Two cross members halfway up a machine's tower carry a paint tank, and one also steadies a lift mast. Each spans 617 mm between the side rails. From mid-span, the tank's hangers rest on top at +30 and +190 mm and bring 550 N in all. The mast stands 1 mm in front of the bearer, with a shim pack filling the gap and M8 threads at +110 and +160, and pulls or pushes level with up to 700 N. An upright, 30 mm square, also stands on top at -55. Screws can be reached from behind and above only, the two members should be interchangeable, and the yearly number is 240.

I size the member for the mast's pull, because its screw holes weaken the section. With 350 N at each screw the bending is about 82 N m. A 30 x 30 x 2.5 tube in S235 has some 1,190 mm³ left there, so it sees about 70 MPa. The tank adds 60 N m in the other plane, at a place with one small hole, and roughly 30 MPa.

Screws clamped across the whole tube would squash it. Each M8 instead enters through an 18 mm hole in the rear wall and bears on the inside of the front wall, through a 9 mm hole. A short screw then holds the mast and the tube keeps its shape.

On top, two 7 mm holes take flush M5 rivet nuts for the hangers. Both members get every hole, so one drill jig serves and they can't be mixed up.

CAD program (FreeCAD, mm):

```python
"""Middle bearer."""

import FreeCAD as App
import Part
from FreeCAD import Vector

WIDTH = 700
HALF = WIDTH / 2
SKIN = 1.5
RAIL_W, BAR, BAR_WALL = 40, 30, 2.5
RING_X = HALF - SKIN - RAIL_W  # inner faces of the rails, from the tower's middle
RIVET_HOLE = 7
RIVET_SINK = 8
LIFT_X = 135
HOPPER_X, HOPPER_HANGER = 110, 80
CLEAR = {8: 9}
UP = Vector(0, 0, 1)
DOWN = Vector(0, 0, -1)
INWARD = Vector(0, 1, 0)

MAST_BOLTS = (LIFT_X - 25, LIFT_X + 25)
HANGER_BOLTS = (HOPPER_X - HOPPER_HANGER, HOPPER_X + HOPPER_HANGER)


def rounded_bar(length, w, h, radius):
    bar = Part.makeBox(length, w, h, Vector(-length / 2, -w / 2, -h / 2))
    return bar.makeFillet(radius, [e for e in bar.Edges if e.BoundBox.XLength > length / 2])


def tube(length, w=BAR, h=BAR, wall=BAR_WALL, top=(), across=()):
    """Steel tube along x. top takes rivet nuts (+z); the screws of across go in through the near wall and bear on the far one."""
    part = rounded_bar(length, w, h, wall + 1)
    part = part.cut(rounded_bar(length, w - 2 * wall, h - 2 * wall, 1))
    for x in top:
        at = Vector(x, 0, h / 2)
        sink = (RIVET_SINK - RIVET_HOLE) / 2
        part = part.cut(Part.makeCylinder(RIVET_HOLE / 2, h / 2, at, DOWN))
        part = part.cut(Part.makeCone(RIVET_HOLE / 2, RIVET_SINK / 2, sink, at - UP * sink, UP))
    for x in across:
        at = Vector(x, -w / 2, 0)
        part = part.cut(Part.makeCylinder(CLEAR[8] / 2, w, at, INWARD))
        part = part.cut(Part.makeCylinder(18 / 2, w / 2, at, INWARD))
    return part


def make_middle_bearer():
    return tube(2 * RING_X, top=HANGER_BOLTS, across=MAST_BOLTS)


result = make_middle_bearer()
Part.show(result)
```
